In a robot vacuum, this part caps the right wheel's pocket and closes the upper half of the wheel arm's pivots. From the pivot axis, which lies in the chassis joint (x rearward, z up; y from the centreline), the pocket spans x -17.8 to 90.7 and y 86 to 108, and on to y 129 behind x 19.7; the pivots are a 28 mm collar at y 83 to 86 and a 4 mm pin at y 108 to 112, a 60 mm tyre turns at x 56.7, y 111 to 127, chassis bosses of 6.6 mm rise 1 mm at (-9.8, 115.5), (24.7, 78.5) and (98.2, 97), and a deck lies at z 34.4. The arm, 18.4 mm high above the axle, must stop level under 10 N and after dropping 22 degrees, when its 3.2 mm horn (y 87 to 103) stands upright and presses a microswitch; a 6.4 N spring pulls the horn rearward from y 101.8, z 26.5 (60,000 a year).

Pivots, stops, spring and switch must all agree with one another, so a single ABS moulding carries them, and one core forms both pivot seats. It is a cap with 2 mm walls and a roof 22 mm above the joint. Only over the tyre does it rise to 34.2 mm, which leaves about 2 mm over the tread and still clears the deck.

Three ears have recesses of 6.8 mm that drop over the chassis bosses. These place the cap before its 3 mm screws are driven.

The horn passes through a slot in the roof, whose rear end is the lower stop. A rib under the roof, almost above the axle, is the upper stop. It takes the wheel's 10 N, and the pivots take the twist, as the wheel stands some 16 mm further outboard. The spring hooks under a screw on a boss. The boss is only 4.3 mm high, so 6.4 N bends it with less than 30 N mm. Two lower bosses carry the microswitch just behind the slot.

CAD program (build123d, mm):

```python
"""Right carrier. Here x runs from the robot's middle and z from the floor, so the pivot axis lies at x -46.7, z 30."""

from functools import cache
from math import acos, atan2, copysign, cos, degrees, hypot, radians, sin, tan
from build123d import *

ADD = Mode.ADD
CUT = Mode.SUBTRACT
LEFT, RIGHT = SIDES = (-1, 1)


def pair(x, y):
    """A place on the left side, and its twin on the right."""
    return [(x, side * y) for side in SIDES]


DRAFT = 1
DEEP_DRAFT = 0.6
PIN_DRAFT = 0.55
INSIDE_R = 1
OUTSIDE_R = 3
LEAD_IN = 0.3
PILOT = {2.2: 1.7, 2.6: 2.05, 3: 2.35}  # thread-forming screws
CLEAR = {2: 2.2, 2.2: 2.5, 2.5: 2.7, 2.6: 2.9, 3: 3.3}
BOSS = {2.2: 4.8, 2.6: 5.8, 3: 6.6}
BODY_R = 157.5
SWITCH_HOLES = pair(5.4, 4.15)
AXLE_X = 10
TYRE_D = 60
CASE_Y = 87
AXLE_Z = TYRE_D / 2
MODULE = 0.6
PINION_TEETH = 13
WHEEL_TEETH = 50
STAGE = MODULE * (PINION_TEETH + WHEEL_TEETH) / 2
ARM = 3 * STAGE
PIVOT_X = AXLE_X - ARM
CASE_R = 18.4
CASE_SPLIT = 16
CASE_W = 20
COLLAR_D = 28
PIVOT_D = 4
HORN_T = 3.2
POCKET = [(-64.5, 86), (44, 86), (44, 129), (-27, 129), (-27, 108), (-64.5, 108)]
CARRIER_ROOF, CARRIER_TOP, HOOD_OVER_WHEEL, CARRIER_EARS = AXLE_Z + 22, 64.2, 118.7, [(-56.5, 115.5), (-22, 78.5), (51.5, 97)]
SPRING_Y = 101.8
ANCHOR_X = 38
ANCHOR_Z = AXLE_Z + 26.9
DROP_SWITCH, DROP_SWITCH_Z = (PIVOT_X + HORN_T / 2 + 1.6, 91.4), CARRIER_ROOF + 1.5


def lean(height, draft=DRAFT):
    """How far a drafted wall leans over that height."""
    return abs(height) * tan(radians(draft))


def polar(r, angle, about=(0, 0)):
    return about[0] + r * cos(radians(angle)), about[1] + r * sin(radians(angle))


def placed(points, x, y, turn):
    """Points of a feature that stands at x, y and is turned."""
    return [polar(hypot(u, v), degrees(atan2(v, u)) + turn, (x, y)) for u, v in points]


def footed(solid, r):
    """A rib or boss that stands on z = 0, with a fillet round its root."""
    with BuildPart() as part:
        Box(4 * BODY_R, 4 * BODY_R, 1, align=(Align.CENTER, Align.CENTER, Align.MAX))
        add(solid)
        fillet([edge for face in part.faces() for wire in face.inner_wires() for edge in wire.edges()], r)
        split(bisect_by=Plane.XY)
    return part.part


def blend(r):
    """Rounds the corner in which the last feature meets the piece."""
    fillet(edges(Select.NEW), r)


def draw(sketch, root, tip, mode=ADD, draft=DRAFT, edge=0, foot=0):
    """Extrudes a sketch from the height root to the height tip; it narrows toward the tip. edge: the radius round its tip; foot: that round its root."""
    solid = extrude(sketch, amount=abs(tip - root), dir=(0, 0, 1), taper=draft, mode=Mode.PRIVATE)
    if edge:
        solid = solid.fillet(edge, solid.edges().group_by(Axis.Z)[-1])
    if foot:
        solid = footed(solid, foot)
    add(Pos(Z=root) * (solid if tip > root else solid.mirror(Plane.XY)), mode=mode)


def rounded(length, width, r=0, at=(0, 0)):
    with BuildSketch() as sketch:
        with Locations(at):
            RectangleRounded(length, width, r) if r else Rectangle(length, width)
    return sketch.sketch


def block(places, length, width, root, tip, mode=ADD, r=0, draft=DRAFT, edge=0, foot=0):
    """Ribs, pads or pockets, length by width at the root."""
    with Locations(*places):
        draw(rounded(length, width, r), root, tip, mode, draft, edge, foot)


def post(places, d, root, tip, mode=ADD, draft=DRAFT):
    """Round bosses or pockets, d across at the tip."""
    radii = (d / 2 + lean(tip - root, draft), d / 2)
    with Locations(*[(x, y, (root + tip) / 2) for x, y in places]):
        if draft:
            Cone(*(radii if tip > root else radii[::-1]), abs(tip - root), mode=mode)
        else:
            Cylinder(d / 2, abs(tip - root), mode=mode)


def cup(places, d, root, tip, mode=ADD, draft=DRAFT, edge=0, foot=0):
    """Round bosses or pockets, d across at the tip, with rounded edges."""
    with BuildSketch() as outline:
        Circle(d / 2 + lean(tip - root, draft))
    with Locations(*places):
        draw(outline.sketch, root, tip, mode, draft, edge, foot)


def turn(points, mode=ADD, arc=360):
    """Revolves a section of (r, z) about z. A point in a list of its own is the middle of an arc."""
    with BuildSketch(Plane.XZ) as section:
        with BuildLine():
            for before, point, after in zip(points[-1:] + points, points, points[1:] + points):
                if isinstance(point, list):
                    ThreePointArc(before, point[0], after)
                elif not isinstance(after, list):
                    Line(point, after)
        make_face()
    add(revolve(section.sketch, Axis.Z, arc, mode=Mode.PRIVATE), mode=mode)


def bore(places, d, mouth, end, lead=LEAD_IN, draft=0):
    """Holes with a lead-in at the mouth; with draft, d is their mean size."""
    way, taper = 1 if end > mouth else -1, lean(abs(end - mouth) - lead, draft) / 2
    with BuildPart() as pin:
        turn([(0, mouth), (d / 2 + taper + lead, mouth), (d / 2 + taper, mouth + way * lead), (d / 2 - taper, end), (0, end)])
    with Locations(*places):
        add(pin.part, mode=CUT)


def hole(places, d, start, end):
    post(places, d, start, end, CUT, 0)


def screw_boss(places, screw, root, tip, depth=10, foot=0):
    """Bosses for thread-forming screws."""
    if foot:
        cup(places, BOSS[screw], root, tip, draft=DEEP_DRAFT, foot=foot)
    else:
        post(places, BOSS[screw], root, tip, draft=DEEP_DRAFT)
    bore(places, PILOT[screw], tip, tip + copysign(depth, root - tip), draft=PIN_DRAFT)


def rod(centre, axis, d, length, mode=ADD):
    """A cylinder that lies along "x" or "y"."""
    with Locations(centre):
        Cylinder(d / 2, length, rotation=(0, 90, 0) if axis == "x" else (90, 0, 0), mode=mode)


def lobes(circles, grow=0):
    """The outline round circles (x, y, r), which are listed anticlockwise."""
    circles = [(x, y, r + grow) for x, y, r in circles]
    sides = list(zip(circles, circles[1:] + circles[:1]))
    normals = [degrees(atan2(b[1] - a[1], b[0] - a[0]) - acos((a[2] - b[2]) / hypot(b[0] - a[0], b[1] - a[1]))) for a, b in sides]
    with BuildSketch() as sketch:
        with BuildLine():
            for (a, b), before, normal in zip(sides, normals[-1:] + normals, normals):
                CenterArc(a[:2], a[2], before, (normal - before) % 360)
                Line(polar(a[2], normal, a), polar(b[2], normal, b))
        make_face()
    return sketch.sketch


def pocket_outline(side, grow):
    """The plan of a wheel pocket, that far out from its inside."""
    with BuildSketch() as sketch:
        Polygon(*[(x, side * y) for x, y in POCKET[::side]], align=None)
        if grow:
            offset(amount=grow, kind=Kind.INTERSECTION)
        fillet(sketch.vertices(), 2 + grow)
    return sketch.sketch


def pivot_seats(side, mode=CUT):
    rod((PIVOT_X, side * (CASE_Y - 2), AXLE_Z), "y", COLLAR_D + 0.15, 6, mode)
    rod((PIVOT_X, side * (CASE_Y + CASE_W + 2), AXLE_Z), "y", PIVOT_D + 0.12, 6.4, mode)


def switch_screws(*switches):
    return [screw for at in switches for screw in placed(SWITCH_HOLES, *at, 0)]


SPRING_WIRE = 0.6


@cache
def make_right_carrier():
    """The cap over a wheel pocket: it closes the arm's pivots, and bears its stops, spring and switch."""
    hump, under = [(AXLE_X, HOOD_OVER_WHEEL)], CARRIER_ROOF - 2
    anchor, switch = [(ANCHOR_X, SPRING_Y)], switch_screws(DROP_SWITCH)
    with BuildPart() as part:
        for (x, y), toward in zip(CARRIER_EARS, (-90, 90, 180)):
            draw(lobes([(x, y, 4.7), (*polar(7, toward, (x, y)), 4.7)]), AXLE_Z, AXLE_Z + 3, draft=0)
        draw(pocket_outline(RIGHT, 2), AXLE_Z, CARRIER_ROOF, draft=DEEP_DRAFT, edge=OUTSIDE_R)
        block(hump, 56.1, 23.3, CARRIER_ROOF - OUTSIDE_R, CARRIER_TOP, r=3, edge=2.5)
        blend(INSIDE_R)
        draw(pocket_outline(RIGHT, 0), AXLE_Z, under, CUT, DEEP_DRAFT, INSIDE_R)
        block(hump, 52.4, 19.6, under - INSIDE_R, CARRIER_TOP - 1.5, CUT, 1.5, edge=INSIDE_R)
        bore(CARRIER_EARS, BOSS[3] + 0.2, AXLE_Z, AXLE_Z + 1)
        hole(CARRIER_EARS, CLEAR[3], AXLE_Z, AXLE_Z + 3)
        pivot_seats(RIGHT)
        # The horn's slot, whose rear end is the lower stop; the rib is the upper stop
        block([(PIVOT_X + HORN_T / 2 - 7.75, CASE_Y + CASE_SPLIT / 2 + 0.3)], 15.5, CASE_SPLIT + 0.6, under - INSIDE_R, CARRIER_ROOF, CUT, draft=0)
        block([(AXLE_X - 1, CASE_Y + CASE_SPLIT)], 2, 7, under, AXLE_Z + CASE_R, draft=0)
        post(anchor, BOSS[2.6], under, under - 3.5)
        screw_boss(anchor, 2.6, CARRIER_ROOF, ANCHOR_Z - SPRING_WIRE, 8.5)
        post(switch, BOSS[2.2], under, DROP_SWITCH_Z - 5.3, draft=0)
        screw_boss(switch, 2.2, under, DROP_SWITCH_Z, 5.3)
    return part.part


result = make_right_carrier()
```
